This part holds the thigh of an above-knee prosthesis wearer weighing up to 136 kg. Take the centre of its round lower end as datum. The limb in its liner is rounded to a 44.5 mm radius about that point and widens upward at 9.3° a side; higher up it needs a seat behind, relief at the groin and support on the outer side, and it must not turn in the part. A steel carrier is bonded under the end, with four M4 threads in a flat face 43 mm below datum, evenly spaced on a 33 mm circle centred 3.5 mm ahead of it, the first 45° from straight ahead. An air valve with an M12 x 1 thread, 3.8 mm long, goes in the inner side 16 mm above datum. The fitter must see the liner through the wall. Each of the 4,000 made a year fits a different limb.

Every limb differs, so a mould for repeated use is pointless. A hot PETG sheet is draped over the plaster model of the limb; it is clear, so the fitter sees where the liner presses. But PETG is a material for trial sockets: months of walking can crack it, and the wearer then falls. So each wearer gets the part twice, in the same form and 4 mm thick: first in PETG, only for fitting and a short trial, then in carbon-fibre laminate for daily wear, in a lay-up for wearers up to 136 kg. The laminate is opaque and hides the liner, so the fitter first settles the fit in the clear part. That part is then filled with plaster, and the carbon fibre is laminated over the cast with acrylic resin under vacuum, which copies the settled shape.

The wall is 4 mm, which gives the air valve's M12 x 1 thread nearly four turns. Up to 90 mm above datum the form is round, as the limb is. Above that the sides flatten to resist turning, and the rear widens into a seat. The brim slopes 14°, so it stands about 38 mm higher on the outer side than at the groin, and its edges are rounded to 1.5 mm against the skin.

The lower end is flat, to sit squarely on the carrier. Four 4.5 mm holes match the carrier's threads and are countersunk from inside, so that the M4 heads lie 0.1 mm below the surface and do not press on the liner.

CAD program (CadQuery, mm):

```python
"""Socket: one form, made in clear PETG for fitting and then in carbon-fibre laminate for daily wear."""

import math
import cadquery as cq


def sin(degrees):
    return math.sin(math.radians(degrees))


def cos(degrees):
    return math.cos(math.radians(degrees))


def tan(degrees):
    return math.tan(math.radians(degrees))


FORWARD = (1, 0, 0)
M4 = (4, 0.7)
SOCKET_AT = (-3.5, 0, 56)  # the datum, measured from the carrier's own origin
SOCKET_R, SOCKET_FLAT, SOCKET_WALL, SOCKET_TAPER = 48.5, 43, 4, 9.3
SOCKET_WAIST = 90  # round up to here
SOCKET_ROWS = [(90, -64, 64, -64, 64, 0, 2), (115, -68, 68, -67.5, 67, 0, 2.05), (140, -72, 72, -69.5, 68.5, 0, 2.2), (160, -74, 74, -70.5, 70, 0, 2.35), (180, -77, 76, -71.5, 76, 0, 2.45),
               (200, -86, 80, -73, 78, 0, 2.5), (220, -88, 83, -76, 79, 0, 2.5), (260, -90, 85, -79, 81, 0, 2.5)]
BRIM_Z, BRIM_SLOPE, BRIM_R, SOCKET_TOP = 210, 14, 1.5, 240  # the brim is higher on the outer side
AIR_VALVE_Z = 16
AIR_VALVE_THREAD = (12, 1)
END_SCREW_R = 16.5
END_SCREW_SUNK = 0.1


def row_at(rows, h):
    """The row at h, on curves that pass through the given rows without overshooting them."""
    k = min(max(sum(r[0] <= h for r in rows) - 1, 0), len(rows) - 2)
    rates = [[(v - u) / (b[0] - a[0]) for u, v in zip(a, b)] for a, b in zip(rows, rows[1:])]
    slopes = [rates[0], *([2 * p * q / (p + q) if p * q > 0 else 0 for p, q in zip(a, b)] for a, b in zip(rates, rates[1:])), rates[-1]]
    step = rows[k + 1][0] - rows[k][0]
    t = (h - rows[k][0]) / step
    return [(1 + 2 * t) * (1 - t) ** 2 * a + t * (1 - t) ** 2 * step * p + t * t * (3 - 2 * t) * b + t * t * (t - 1) * step * q
            for a, b, p, q in zip(rows[k], rows[k + 1], slopes[k], slopes[k + 1])]


def ring(row):
    """A row's closed outline."""
    h, a0, a1, b0, b1, widest, n = row
    points = []
    for angle in range(195, 555, 10):
        r = (abs(cos(angle)) ** n + abs(sin(angle)) ** n) ** (-1 / n)
        a, b = a1 - widest if cos(angle) > 0 else widest - a0, b1 if sin(angle) > 0 else -b0
        points.append(cq.Vector(widest + a * r * cos(angle), b * r * sin(angle), h))
    return cq.Wire.assembleEdges([cq.Edge.makeSpline(points, periodic=True, parameters=list(range(len(points) + 1)))])


def socket_radius(z, inset=0):
    return (SOCKET_R - inset) / cos(SOCKET_TAPER) + z * tan(SOCKET_TAPER)


def socket_form(inset):
    """The socket's outer form, or what lies inset within it."""
    r, flat = SOCKET_R - inset, SOCKET_FLAT - inset
    waist_r = socket_radius(SOCKET_WAIST, inset)
    middle = (math.degrees(math.asin(flat / r)) + SOCKET_TAPER) / 2
    cup = (
        cq.Workplane("XZ")
        .moveTo(0, -flat)
        .lineTo(math.sqrt(r ** 2 - flat ** 2), -flat)
        .threePointArc((r * cos(middle), -r * sin(middle)), (r * cos(SOCKET_TAPER), -r * sin(SOCKET_TAPER)))
        .lineTo(waist_r, SOCKET_WAIST)
        .lineTo(0, SOCKET_WAIST)
        .close()
        .revolve(360, (0, 0), (0, 1))
        .rotate((0, 0, 0), (0, 0, 1), 195)
    )

    waist = cq.Edge.makeCircle(waist_r, cq.Vector(0, 0, SOCKET_WAIST)).rotate(cq.Vector(0, 0, 0), cq.Vector(0, 0, 1), 195)
    sections = [cq.Wire.assembleEdges([waist])]
    for z in range(SOCKET_WAIST + 10, SOCKET_TOP + 11, 10):
        row, below, above = (row_at(SOCKET_ROWS, z + step) for step in (0, -5, 5))
        sides = [row[k] - math.copysign(inset * math.hypot(1, (above[k] - below[k]) / 10), row[k]) for k in range(1, 5)]
        sections.append(ring([z, *sides, *row[5:]]))
    return cup.union(cq.Workplane(obj=cq.Solid.makeLoft(sections)))


BRIM = cq.Plane((0, 0, BRIM_Z), FORWARD, (0, sin(BRIM_SLOPE), cos(BRIM_SLOPE)))
AIR_VALVE = cq.Plane((0, socket_radius(AIR_VALVE_Z), AIR_VALVE_Z), FORWARD, (0, cos(SOCKET_TAPER), -sin(SOCKET_TAPER)))
END_HOLES = [(END_SCREW_R * cos(a) - SOCKET_AT[0], END_SCREW_R * sin(a) - SOCKET_AT[1]) for a in range(45, 360, 90)]

outside, inside = socket_form(0), socket_form(SOCKET_WALL)
socket = (
    outside
    .cut(inside)
    .cut(cq.Workplane(BRIM).rect(300, 300).extrude(100))
    .faces(">Z").edges().fillet(BRIM_R)
)

# air valve
socket = socket.copyWorkplane(cq.Workplane(AIR_VALVE)).hole(AIR_VALVE_THREAD[0], 7)

# end screws, countersunk from inside
socket = (
    socket
    .copyWorkplane(cq.Workplane("XY", origin=(0, 0, -SOCKET_FLAT + SOCKET_WALL + 4)))
    .pushPoints(END_HOLES)
    .cskHole(4.5, 2.24 * M4[0] + 2 * (4 + END_SCREW_SUNK), 90, SOCKET_WALL + 7)
)

result = socket
```
